Please design the propeller guard for the front left motor of a 48 g quadcopter. The same piece, turned half round, serves the rear right. It is also the landing foot.

Datum: motor axis at floor level, x forward, y left. The outward line u lies at 45° between them.

The propeller is 55 mm across and turns between z 29 and 32, with its hub top at z 32.7. Flat walls ahead or to the left must stay at least 5 mm from its tips. If the aircraft lands upside down, the hub must not touch the floor.

Under the motor is a 3.1 mm peg from z 3.7 down to z 2.2, drilled for a 1.4 mm screw from below. The motor's cup is 9.3 mm across up to z 7.7, then widens to 11.6. Further out, a stud of 2.8 mm points down to z 11.6 at u 30.4, from the end of a brace 3.9 mm wide. The brace's underside is at z 18.2 round the stud, but inboard of u 27.7 it hangs down to z 16 and lower.

It must survive 1 m falls and come off with one screwdriver. 200,000 a year.

One ABS moulding joins foot, strut, post and arc. The foot is 5.5 mm across and fits the peg, and the screw head sits 0.15 mm above the floor in its well.

From the foot a channel strut sweeps outward and up. It is 5.5 mm wide at the foot with 1 mm walls, and two long slots lighten its web. A push on the arc at z 30.8 would lever hard on the 1.5 mm long peg. A shelf in the post therefore takes the brace's stud at z 17.7, where the reaction is (30.8 − 3)/(17.7 − 3) = 1.9 times the push. The stud needs no second screw.

The arc is 1 mm thick with a low bead along its edges; its slotted front tab has a 1.5 mm rim instead. It stays at least 3 mm outside the blade tips and reaches y 34.4 and x 39.2, which keeps walls 6.9 and 11.7 mm from the propeller. The post rises to z 35.5, so an overturned aircraft rests 2.8 mm clear of the hub.

The model, in CadQuery:

```python
"""Guard A."""

import math
import cadquery as cq

ARM_ANGLE = 45
WALL = 1.0
DRAFT = 1.0
LEAN = math.tan(math.radians(DRAFT))
PLAY = 0.1  # on each side of a moulded fit
CLEAR_D = 1.6
WELL_D = 2.9
CUP_Z, CUP_STEP = 3.7, 7.7
PEG_Z, PEG_D = 2.2, 3.1  # carries the guard's foot
FOOT_R, STRUT_HALF_W = 2.75, 2.75
ARC_Z, ARC_T, POST_TOP = 30.3, 1.0, 35.5
ARC_TOP = ARC_Z + ARC_T
STRUT_BACK = [(1.5, 1.5), (10, 2.5), (15, 3.6), (20, 5.3), (25.5, 8.5), (30.5, 13.8), (33.5, 20.2), (34.8, 26), (35.2, ARC_TOP)]
STRUT_EDGE = [(5.7, 4.8), (10, 5.4), (15, 6.6), (20, 8.7), (25.2, 12.8), (28.3, 18.2), (29.8, 24), (30.5, ARC_TOP)]
UPRIGHT_U = 4.85
STRUT_SLOTS, STRUT_SLOT_W = [(6.8, 14.5), (17.3, 25.8)], 2.4
POST_WINDOW, POST_WINDOW_W = (20.0, 27.0), 2.6
STUD_U = 30.4
STUD_D = 2.8
SHELF_Z = 17.2
SHELF = (28.0, 32.8)
CLAW_OUT = [(-11.4, 29.5), (-3, 33.3), (5, 34.4), (15, 32.5), (26, 26), (31.6, 19.5)]
CLAW_IN = [(28.2, 16.9), (23, 23), (12, 29.8), (4, 31.5), (-4, 30.9), (-10.9, 28.5)]
CLAW_BEAD, BEAD_W, BEAD_H = [[(-5.5, 31.5), (0, 33.2), (6, 33.6), (14, 31.9), (22.6, 27.2)], [(21.0, 25.6), (12, 30.5), (5, 32.1), (0, 32.1), (-5.3, 31.1)]], 0.6, 0.2
NECK = [(32.0, 19.7), (36.2, 11.0), (30.3, 9.8), (27.8, 16.7)]
TAB = [(29.6, 10.5), (37.1, 12.0), (38.6, 4.0), (39.2, -4.2), (31.7, -5.0), (31.0, 3.0)]
TAB_T, TAB_SLOT = 1.5, ((34.7, 3.2), 11.4, 3.1, -81)  # centre, length, width, angle
TAB_RIM, TAB_RECESS = 0.7, 0.3  # underneath


def other_hand(points):
    """The same run on the other side of the second axis, backward."""
    return [(-a, b) for a, b in reversed(points)]


def round_body(profile, x=0, y=0):
    """A round body about the upright through x, y, from its half section."""
    section = [(0, profile[0][1]), *profile, (0, profile[-1][1])]
    return cq.Workplane("XZ", origin=(x, y, 0)).polyline(section).close().revolve(360, (0, 0, 0), (0, 1, 0))


def block(x0, x1, y0, y1, z0, z1):
    """A drafted block, of these sizes at z0 and narrower toward z1."""
    length, width, height = x1 - x0, y1 - y0, z1 - z0
    base = cq.Workplane("XY", origin=((x0 + x1) / 2, (y0 + y1) / 2, z0)).rect(length, width)
    if height <= 2.5:  # low walls go without draft
        return base.extrude(height)
    draft = 2 * LEAN * height
    return base.workplane(offset=height).rect(length - draft, width - draft).loft(ruled=True)


def well(x, y, z0, seat, z1):
    """The well for a screw's head from z0 up to its seat, and the shank's hole on to z1."""
    return round_body([(WELL_D / 2 + LEAN * (seat - z0), z0), (WELL_D / 2, seat), (CLEAR_D / 2, seat), (CLEAR_D / 2, z1)], x, y)


def inset(points, by):
    """An open run moved to its left by so much."""
    moved = []
    for k, (a, b) in enumerate(points):
        (a0, b0), (a1, b1) = points[max(k - 1, 0)], points[min(k + 1, len(points) - 1)]
        step = by / math.hypot(a1 - a0, b1 - b0)
        moved.append((a - (b1 - b0) * step, b + (a1 - a0) * step))
    return moved


def strut_width(wall=0.0):
    """End view of the channel, which opens upward by the draft; with a wall, its inside."""
    low, wide = STRUT_HALF_W - wall, STRUT_HALF_W + LEAN * ARC_TOP - wall
    top = wide + (1 if wall else -1) * LEAN * (POST_TOP + 1 - ARC_TOP) * 0.6
    side = [(low, 0), (wide, ARC_TOP), (top, POST_TOP + 1)]
    return cq.Workplane("YZ", origin=(-5, 0, 0)).polyline(side + other_hand(side)).close().extrude(45)


def channel_room(wall=WALL):
    """The inside of the strut's channel, from the upright at the cup to the post's top, round the shelf."""
    back = inset(STRUT_BACK, wall)
    return (
        cq.Workplane("XZ")
        .spline(back)
        .lineTo(back[-1][0] + 0.06, POST_TOP + 1)
        .lineTo(back[0][0], POST_TOP + 1)
        .close()
        .extrude(5, both=True)
        .intersect(strut_width(wall))
        .cut(block(-5, UPRIGHT_U + wall + 0.05, -5, 5, 0, CUP_STEP))
        .cut(block(SHELF[0] - 0.2, 40, -5, 5, 7, SHELF_Z + wall))
    )


def plan(z):
    """The arc's workplane at a height."""
    return cq.Workplane("XY", origin=(0, 0, z)).transformed(rotate=(0, 0, -ARM_ANGLE))


def make_guard():
    """For the front left and rear right pods; u runs along x."""
    (back, _), (edge, _) = STRUT_BACK[-1], STRUT_EDGE[-1]

    # The strut and its post
    top = [(back - 0.06, POST_TOP), (edge + 1.6, POST_TOP), (edge + 0.1, POST_TOP - 1.6)]
    heel = [(STRUT_EDGE[0][0], CUP_STEP - PLAY), (UPRIGHT_U, CUP_STEP - PLAY), (UPRIGHT_U - 0.07, CUP_Z - PLAY), (STRUT_BACK[0][0], CUP_Z - PLAY)]
    guard = (
        cq.Workplane("XZ")
        .spline(STRUT_BACK)
        .polyline([*top, STRUT_EDGE[-1]], includeCurrent=True)
        .spline(STRUT_EDGE[-2::-1], includeCurrent=True)
        .polyline(heel, includeCurrent=True)
        .close()
        .extrude(5, both=True)
        .intersect(strut_width())
    )

    # The arc: claw, neck and slotted tab
    (x0, y0), (x1, y1) = CLAW_IN[-1], CLAW_OUT[0]
    claw = (
        plan(ARC_Z)
        .spline(CLAW_OUT)
        .polyline([*NECK, CLAW_IN[0]], includeCurrent=True)
        .spline(CLAW_IN[1:], includeCurrent=True)
        .threePointArc(((x0 + x1) / 2 - 0.45, (y0 + y1) / 2 - 0.25), (x1, y1))
        .close()
        .extrude(ARC_T)
    )
    bead = (
        plan(ARC_TOP)
        .spline(CLAW_BEAD[0])
        .lineTo(*CLAW_BEAD[1][0])
        .spline(CLAW_BEAD[1][1:], includeCurrent=True)
        .close()
        .extrude(BEAD_H)
    )
    guard = guard.union(claw).union(bead)
    for edge_run in (NECK[:2], NECK[2:]):
        guard = guard.union(plan(ARC_TOP).polyline(edge_run + inset(edge_run, -BEAD_W)[::-1]).close().extrude(BEAD_H))
    tab = (
        plan(ARC_Z + (ARC_T - TAB_T) / 2)
        .moveTo(*TAB[0])
        .lineTo(*TAB[1])
        .threePointArc(TAB[2], TAB[3])
        .lineTo(*TAB[4])
        .threePointArc(TAB[5], TAB[0])
        .close()
        .extrude(TAB_T)
        .edges("|Z")
        .fillet(1.1)
    )
    recess = tab.faces("<Z").wires().toPending().offset2D(-TAB_RIM).extrude(TAB_RECESS, combine=False)
    centre, length, width, angle = TAB_SLOT
    slot = (
        plan(ARC_Z - 1)
        .center(*centre)
        .transformed(rotate=(0, 0, angle))
        .rect(length, width)
        .extrude(3)
        .edges("|Z")
        .fillet(1.1)
    )
    guard = guard.union(tab).cut(recess).cut(slot).cut(channel_room())

    # Slots in the web, the post's window, and a shelf for the brace's stud
    for u0, u1 in STRUT_SLOTS:
        guard = guard.cut(cq.Workplane("XY").center((u0 + u1) / 2, 0).slot2D(u1 - u0, STRUT_SLOT_W).extrude(SHELF_Z))
    guard = guard.cut(block(edge, back + 2, -POST_WINDOW_W / 2, POST_WINDOW_W / 2, *POST_WINDOW))
    half = STRUT_HALF_W - WALL + 0.2
    guard = guard.cut(block(SHELF[0] - 0.5, back, -half - 0.1, half + 0.1, 8, SHELF_Z))
    guard = guard.union(block(STUD_U, SHELF[1], -half - 0.5, half + 0.5, SHELF_Z, SHELF_Z + WALL))
    r = STUD_D / 2 + PLAY
    guard = guard.cut(round_body([(r, SHELF_Z), (r, SHELF_Z + WALL - 0.2), (r + 0.15, SHELF_Z + WALL), (r + 0.18, POST_WINDOW[0])], STUD_U, 0))

    # The foot fits on the cup's peg
    guard = guard.union(round_body([(FOOT_R - 0.4, 0), (FOOT_R - 0.06, 0.35), (FOOT_R, CUP_Z)]))
    guard = guard.cut(round_body([(PEG_D / 2 + PLAY, PEG_Z), (PEG_D / 2 + PLAY + 0.02, CUP_Z - 0.3), (PEG_D / 2 + PLAY + 0.25, CUP_Z)]))
    return guard.cut(well(0, 0, 0, PEG_Z - 0.9, PEG_Z))


result = make_guard()
```
